- Holds 96 liquid samples, at least 340 µl each brim-full, read from above and below. Single use, cheap; 2,000,000 a year.
- Datum: centre of the underside. Base 127.76 × 85.48 mm, corners R3.18, flange 2.41 high; top at 14.35.
- Wells: 12 × 8 at 9 mm pitch, centred.
- A loose lid rests on the top face, within 2.5 mm of its edge. Its guides leave 124.48 × 81.88 at that height and widen downwards at 1° a side. Its −x corners are cut at 45°, clearing a 6.4 mm cut on the body.
- Underneath, it stacks on a lid with four corner ridges: outline 123.86 × 81.58, 1.2 high, 15 long each way from the corners.
- Robot fingers 8 mm wide pinch the flange with 26 N, usually at the middle of the long sides.
- −20 to +60 °C; 70% ethanol wipes.

Clear, cheap and disposable at this volume means injection-moulded medical polystyrene, with main walls of 1.0 to 1.2 mm and a straight pull.

Each well is a chimney in a tray, so spills drop between the rims. A 6.96 mm mouth and 10.9 mm depth give about 380 µl. The chimneys come within 0.61 mm of each other at the foot. Webs fill those necks, which would otherwise need thin, deep blades of mould steel.

The body measures 123.98 × 81.38 mm at the top, which leaves the lid 0.25 mm a side, and its two −x corners are cut 6.4 mm to key it.

Twelve ribs carry the pinch from the flange's shoulder to the tray, one of them at the middle of each long side. Inside the hollow base, eight lugs face the ridges below with just under 0.4 mm clear; their 45° lower edges lead the plate down.

The edge gate sits in a 0.5 mm relief, so its stub stays inside the footprint.

CAD program (FreeCAD, mm):

```python
"""Plate. The base lies on z = 0, well A1 toward -x and +y."""

import FreeCAD as App
import Part
from FreeCAD import Vector
from math import radians, tan


class Gate:
    def __init__(self, x, width, thickness, sink):
        self.x, self.width, self.thickness, self.sink = x, width, thickness, sink


PITCH, COLUMNS, ROWS = 9, 12, 8
BASE_L, BASE_W, BASE_R = 127.76, 85.48, 3.18
PLATE_H, FLANGE_H = 14.35, 2.41
LUG_L, LUG_PROUD, LUG_X, LUG_Y = 4, 0.4, 50.5, 30.5
LUG_SLOPE = 45  # of their lower edges
BODY_L, BODY_W, BODY_R, BODY_CUT = 124.4, 81.8, 1.5, 6.4
OUTER_WALL, WALL = 1.2, 1  # flange and body, which are gripped; deck and tray
DRAFT, RIB_DRAFT = 1, 0.5
EDGE_R, BLEND_R = 0.4, 0.25
RECESS_L, RECESS_DEPTH = 20, 0.2
NIB_X, NIB_W, NIB_PROUD = 3 * PITCH, 0.9, 0.2
TRAY_L, TRAY_W, TRAY_R = 110, 74, 2.5
MOUTH_D, CHIMNEY_D = 6.96, 8.2
WELL_DEPTH, WELL_DRAFT = 10.9, 1.5  # 380 microlitres brim-full
WEB_T, WEB_DROP = 0.8, 1.5
RIB_T = 0.9
ROOT_R, ROOT_SINK = 0.4, 0.05  # a rib's blend runs out just inside the wall
RIBS_ROW_A = (-4 * PITCH, 0, 4 * PITCH)
RIBS_ROW_H = (*RIBS_ROW_A, -2 * PITCH, 2 * PITCH)
RIBS_ENDS = (-2 * PITCH, 2 * PITCH)
PLATE_GATE = Gate(x=2 * PITCH, width=10, thickness=0.85, sink=0.5)  # a rib here leads the melt to the tray
RELIEF_MARGIN, RELIEF_ANGLE = 2, 30
RELIEF_R = 0.01  # stands in for a sharp corner at z = 0, from which the draft opens a cone
BODY_H = PLATE_H - FLANGE_H
DECK_W = BODY_W - 2 * BODY_H * tan(radians(DRAFT))
ROOM_L, ROOM_W = BASE_L - 2 * OUTER_WALL, BASE_W - 2 * OUTER_WALL
SHOULDER_Z, UNDER_DECK_Z = FLANGE_H - WALL, PLATE_H - WALL
FLOOR_Z = PLATE_H - WELL_DEPTH
UNDER_FLOOR_Z = FLOOR_Z - WALL
Z_AXIS = Vector(0, 0, 1)


def rectangle(length, width, x=0, y=0):
    """The corners of a rectangle centred on (x, y), counterclockwise."""
    l, w = length / 2, width / 2
    return [Vector(x - l, y - w, 0), Vector(x + l, y - w, 0), Vector(x + l, y + w, 0), Vector(x - l, y + w, 0)]


def keyed_outline(length, width, cut):
    """The corners of a rectangle with both corners cut at the column 1 end."""
    x, y = length / 2, width / 2
    return [
        Vector(x, -y, 0),
        Vector(x, y, 0),
        Vector(-x + cut, y, 0),
        Vector(-x, y - cut, 0),
        Vector(-x, -y + cut, 0),
        Vector(-x + cut, -y, 0),
    ]


def rounded_wire(corners, radius, inset, z):
    """A convex outline with rounded corners, set in all round (out if inset is negative)."""
    r = radius - inset if radius else 0
    bends = []
    for before, corner, after in zip(corners[-1:] + corners[:-1], corners, corners[1:] + corners[:1]):
        u = (corner - before).normalize()
        v = (after - corner).normalize()
        inward = Vector(-u.y - v.y, u.x + v.x, 0) * (1 / (1 + u.dot(v)))
        centre = corner + inward * (inset + r) + Vector(0, 0, z)
        middle = centre - Vector(inward).normalize() * r
        bends.append((centre + Vector(u.y, -u.x, 0) * r, middle, centre + Vector(v.y, -v.x, 0) * r))
    edges = []
    for last, (start, middle, end) in zip(bends[-1:] + bends[:-1], bends):
        if (start - last[2]).Length > 1e-6:
            edges.append(Part.LineSegment(last[2], start).toShape())
        if r > 0:
            edges.append(Part.Arc(start, middle, end).toShape())
    return Part.Wire(edges)


def tapered(corners, radius, z, height, taper, inset=0):
    """A drafted block from z up, or down if height is negative; it narrows away from z."""
    far_inset = inset + abs(height) * tan(radians(taper))
    near = rounded_wire(corners, radius, inset, z)
    far = rounded_wire(corners, radius, far_inset, z + height)
    return Part.makeLoft([near, far], True, True)


def relieved(flange, gate, width):
    """The flange, set back round its gate."""
    half, run = gate.width / 2 + RELIEF_MARGIN, gate.sink / tan(radians(RELIEF_ANGLE))
    notch = [
        Vector(gate.x - half - run, -width / 2 - gate.sink, 0),
        Vector(gate.x + half + run, -width / 2 - gate.sink, 0),
        Vector(gate.x + half - run, -width / 2 + gate.sink, 0),
        Vector(gate.x - half + run, -width / 2 + gate.sink, 0),
    ]
    return flange.cut(tapered(notch, RELIEF_R, 0, FLANGE_H, -DRAFT))


def gate_stub(gate, width):
    """What stays when the gate is snapped off, drawn as long as its relief is deep."""
    return Part.makeBox(gate.width, 2 * gate.sink, gate.thickness, Vector(gate.x - gate.width / 2, -width / 2, 0))


def edges_at(shape, z):
    return [
        e for e in shape.Edges
        if abs(e.CenterOfMass.z - z) < 0.01 and all(abs(v.Z - z) < 0.01 for v in e.Vertexes)
    ]


def well():
    """The room of one flat-bottomed well, its floor on z = 0."""
    floor_r = MOUTH_D / 2 - WELL_DEPTH * tan(radians(WELL_DRAFT))
    room = Part.makeCone(floor_r, MOUTH_D / 2, WELL_DEPTH)
    return room.makeFillet(BLEND_R, edges_at(room, 0))


def upright_slab(points, half):
    """A profile in x and z, extruded by half to each side of y = 0."""
    corners = [Vector(x, -half, z) for x, z in points]
    return Part.Face(Part.makePolygon(corners + corners[:1])).extrude(Vector(0, 2 * half, 0))


def tie_rib(tray_half, body_half):
    """A rib on the +x side, from the tray to the outer wall. It runs down to the flange's shoulder and takes the grip there."""
    tray, wall = tray_half + WALL / 2, body_half - OUTER_WALL / 2
    inside, lean = body_half - OUTER_WALL + ROOT_SINK, (UNDER_DECK_Z - SHOULDER_Z) * tan(radians(DRAFT))
    foot = [(wall, SHOULDER_Z), (tray + WALL, SHOULDER_Z), (tray - WALL, UNDER_FLOOR_Z), (tray, FLOOR_Z)]
    rib = upright_slab([(tray, UNDER_DECK_Z), (wall, UNDER_DECK_Z), *foot], RIB_T)
    top = RIB_T / 2
    bottom = top - (UNDER_DECK_Z - SHOULDER_Z) * tan(radians(RIB_DRAFT))
    section = [
        Vector(0, -bottom, SHOULDER_Z),
        Vector(0, bottom, SHOULDER_Z),
        Vector(0, top, UNDER_DECK_Z),
        Vector(0, -top, UNDER_DECK_Z),
    ]
    wedge = Part.Face(Part.makePolygon(section + section[:1])).extrude(Vector(body_half, 0, 0))
    rib = rib.common(wedge)

    # It blends into a strip of that wall
    strip = upright_slab(
        [(inside, SHOULDER_Z), (wall, SHOULDER_Z), (wall, UNDER_DECK_Z), (inside - lean, UNDER_DECK_Z)], RIB_T
    )
    rib = rib.fuse(strip).removeSplitter()
    roots = [
        e for e in rib.Edges
        if abs(e.CenterOfMass.x - (inside - lean / 2)) < 0.01 and 0.1 < abs(e.CenterOfMass.y) < RIB_T / 2
    ]
    return rib.makeFillet(ROOT_R, roots)


body = keyed_outline(BODY_L, BODY_W, BODY_CUT)
well_room = well()
end_rib, side_rib = tie_rib(TRAY_L / 2, BODY_L / 2), tie_rib(TRAY_W / 2, BODY_W / 2)

# Flange and keyed body
flange = tapered(rectangle(BASE_L, BASE_W), BASE_R, 0, FLANGE_H, DRAFT)
flange = relieved(flange, PLATE_GATE, BASE_W)
flange = flange.makeFillet(BLEND_R, edges_at(flange, FLANGE_H))
plate = flange.fuse(gate_stub(PLATE_GATE, BASE_W)).removeSplitter()
upper = tapered(body, BODY_R, FLANGE_H, BODY_H, DRAFT)
upper = upper.makeFillet(EDGE_R, edges_at(upper, PLATE_H))
plate = plate.fuse(upper).removeSplitter()

# Shallow recess in the middle of each long wall
recess_y = DECK_W / 2 + WALL - RECESS_DEPTH
for y in (-recess_y, recess_y):
    plate = plate.cut(tapered(rectangle(RECESS_L, 2 * WALL, 0, y), 0, PLATE_H, -BODY_H, DRAFT))

# Two narrow nibs up the wall along row H
nib_y = -BODY_W / 2 - NIB_PROUD + OUTER_WALL / 2
nibs = [
    tapered(rectangle(NIB_W, OUTER_WALL, x, nib_y), 0, FLANGE_H, BODY_H - EDGE_R, DRAFT)
    for x in (-NIB_X, NIB_X)
]
plate = plate.multiFuse(nibs).removeSplitter()

# Hollow base; the sloping lower edges of eight lugs lead it onto the lid or plate below
slots = []
for i in (-1, 1):
    for j in (-1, 1):
        slots.append(rectangle(LUG_L, 2 * LUG_PROUD, i * LUG_X, j * ROOM_W / 2))
        slots.append(rectangle(2 * LUG_PROUD, LUG_L, i * ROOM_L / 2, j * LUG_Y))
# keeps the rim thick behind the gate
slots.append(rectangle(PLATE_GATE.width + 2 * RELIEF_MARGIN, 2 * LUG_PROUD, PLATE_GATE.x, -ROOM_W / 2))
room = tapered(rectangle(ROOM_L, ROOM_W), BASE_R - OUTER_WALL, 0, SHOULDER_Z, DRAFT)
for slot in slots:
    room = room.cut(tapered(slot, LUG_PROUD, 0, SHOULDER_Z, -DRAFT))
plate = plate.cut(room)
plate = plate.cut(tapered(rectangle(ROOM_L, ROOM_W), BASE_R - OUTER_WALL, 0, SHOULDER_Z, LUG_SLOPE))
plate = plate.cut(tapered(body, BODY_R, SHOULDER_Z, UNDER_DECK_Z - SHOULDER_Z, DRAFT, OUTER_WALL))
plate = plate.removeSplitter()

# The tray hangs from the deck; ribs tie it to the outer wall
tray = tapered(rectangle(TRAY_L + 2 * WALL, TRAY_W + 2 * WALL), TRAY_R + WALL, UNDER_DECK_Z, -WELL_DEPTH, DRAFT)
tray = tray.makeFillet(EDGE_R, edges_at(tray, UNDER_FLOOR_Z))
plate = plate.fuse(tray).removeSplitter()
plate = plate.makeFillet(BLEND_R, edges_at(plate, UNDER_DECK_Z))
ribs = [side_rib.rotated(Vector(0, 0, 0), Z_AXIS, 90).translated(Vector(x, 0, 0)) for x in RIBS_ROW_A]
ribs += [side_rib.rotated(Vector(0, 0, 0), Z_AXIS, -90).translated(Vector(x, 0, 0)) for x in RIBS_ROW_H]
for angle in (0, 180):
    ribs += [end_rib.translated(Vector(0, y, 0)).rotated(Vector(0, 0, 0), Z_AXIS, angle) for y in RIBS_ENDS]
plate = plate.multiFuse(ribs).removeSplitter()
tray_room = tapered(rectangle(TRAY_L, TRAY_W), TRAY_R, PLATE_H, -WELL_DEPTH, DRAFT)
tray_room = tray_room.makeFillet(BLEND_R, edges_at(tray_room, FLOOR_Z))
plate = plate.cut(tray_room).removeSplitter()

# Webs along every column and row end below the rims, so that each rim stands free
columns = [(i - (COLUMNS - 1) / 2) * PITCH for i in range(COLUMNS)]
rows = [(i - (ROWS - 1) / 2) * PITCH for i in range(ROWS)]
webs = [rectangle(WEB_T, TRAY_W + WALL, x, 0) for x in columns]
webs += [rectangle(TRAY_L + WALL, WEB_T, 0, y) for y in rows]
plate = plate.multiFuse([tapered(web, 0, FLOOR_Z, WELL_DEPTH - WEB_DROP, RIB_DRAFT) for web in webs])
plate = plate.removeSplitter()

# Chimneys and flat-bottomed wells
foot_r = CHIMNEY_D / 2 + WELL_DEPTH * tan(radians(RIB_DRAFT))
places = [Vector(x, y, FLOOR_Z) for x in columns for y in rows]
plate = plate.multiFuse([Part.makeCone(foot_r, CHIMNEY_D / 2, WELL_DEPTH, place) for place in places])
plate = plate.removeSplitter()
plate = plate.cut(Part.makeCompound([well_room.translated(place) for place in places]))

result = plate
Part.show(result)
```
